The forearm of our welding robot is turned by a hollow strain wave reducer, with its motor beside it. This gear sits on the reducer's input and is driven by the motor's pinion. Datum is the end face of the input; "behind" means away from the reducer.

- Input: 54 mm outside, 36 mm bore, six M4 threads 6.3 deep on a 45 mm circle.
- Pinion: module 1, 46 teeth, axis 57.5 mm away, teeth from 0.5 to 12.5 mm behind the datum.
- A 30 mm tube with the wrist's cables passes through the middle and turns slowly.
- Room: the reducer's back is 7 mm in front, the chamber's floor 20.5 mm behind, and the chamber is 115 mm wide.

It turns at up to 3,330 rpm with 5.7 N m at peak. Its grease is the reducer's grease as well. Make 400 a year.

With the pinion's 46 teeth and 57.5 mm between the axes, this gear gets 115 − 46 = 69 teeth and a ratio of 1.5. It is 71 mm over the tips.

The peak tooth force is 5.7 N m / 34.5 mm = 165 N, under 40 MPa at the root, so strength doesn't call for hard teeth. The shared grease does: wear from soft teeth would go straight into the reducer. I turn and hob it from 16MnCr5 and case-harden it.

The body is a plain disc, 14 mm thick. A 54 mm recess, 3 deep, centres it on the input and is ground after hardening, so the teeth run true. The remaining 11 mm web takes six M4 x 16 screws, which reach 5 mm into the threads. Their heads stay 5.5 mm clear of the chamber's floor. The 36 mm bore matches the input's and leaves 3 mm all round the cable tube.

The model, in FreeCAD:

```python
"""J4 gear. z = 0 is its rear face, under the screws' heads, 11 mm behind the datum; z points toward the reducer."""

import math
import FreeCAD as App
import Part
from FreeCAD import Vector

LEAD = 0.5  # lead-in chamfers
MODULE = 1
J4_GEAR = 69
BACKLASH = 0.06  # of the module, off each wheel's tooth
J4_GEAR_WEB = 11
J4_GEAR_L = 14
J4_INPUT_D, J4_INPUT_PCD, J4_BORE = 54, 45, 36

CLEAR = {3: 3.4, 4: 4.5, 5: 5.5, 6: 6.6, 8: 9, 10: 11, 12: 13.5, 16: 17, 20: 22}


def flank(module, teeth, backlash):
    """(radius, half the tooth's angle) at the root, and at three points up a 20 degree involute."""
    pitch, alpha = module * teeth / 2, math.radians(20)
    base, root, tip = pitch * math.cos(alpha), pitch - 1.25 * module, pitch + module

    def half(r):
        a = math.acos(min(base / r, 1))
        return (math.pi / 2 - backlash) / teeth + math.tan(alpha) - alpha - math.tan(a) + a

    start = base if base > root + 0.05 * module else root
    return [(r, half(r)) for r in (root, start, (start + tip) / 2, tip)]


def toothed(module, teeth):
    """A spur gear's outline, one tooth on +x."""
    steps, edges = flank(module, teeth, BACKLASH), []
    for k in range(teeth):
        def at(r, angle):
            turn = k * math.tau / teeth + angle
            return Vector(r * math.cos(turn), r * math.sin(turn), 0)

        rising, falling = [at(r, -a) for r, a in steps], [at(r, a) for r, a in steps[::-1]]
        if steps[0] != steps[1]:
            edges.append(Part.LineSegment(*rising[:2]).toShape())
        edges.append(Part.Arc(*rising[1:]).toShape())
        edges.append(Part.Arc(rising[3], at(steps[3][0], 0), falling[0]).toShape())
        edges.append(Part.Arc(*falling[:3]).toShape())
        if steps[0] != steps[1]:
            edges.append(Part.LineSegment(*falling[2:]).toShape())
        edges.append(Part.LineSegment(falling[3], at(steps[0][0], math.tau / teeth - steps[0][1])).toShape())
    return Part.Face(Part.Wire(edges))


bore, pilot = J4_BORE / 2, J4_INPUT_D / 2
gear = toothed(MODULE, J4_GEAR).extrude(Vector(0, 0, J4_GEAR_L))
gear = gear.cut(Part.makeCylinder(bore, J4_GEAR_L))
gear = gear.cut(Part.makeCylinder(pilot, J4_GEAR_L - J4_GEAR_WEB, Vector(0, 0, J4_GEAR_WEB)))
gear = gear.cut(Part.makeCone(pilot, pilot + LEAD, LEAD, Vector(0, 0, J4_GEAR_L - LEAD)))
for k in range(6):
    angle = k * math.tau / 6
    centre = Vector(J4_INPUT_PCD / 2 * math.cos(angle), J4_INPUT_PCD / 2 * math.sin(angle), 0)
    gear = gear.cut(Part.makeCylinder(CLEAR[4] / 2, J4_GEAR_WEB, centre))

result = gear
Part.show(result)
```
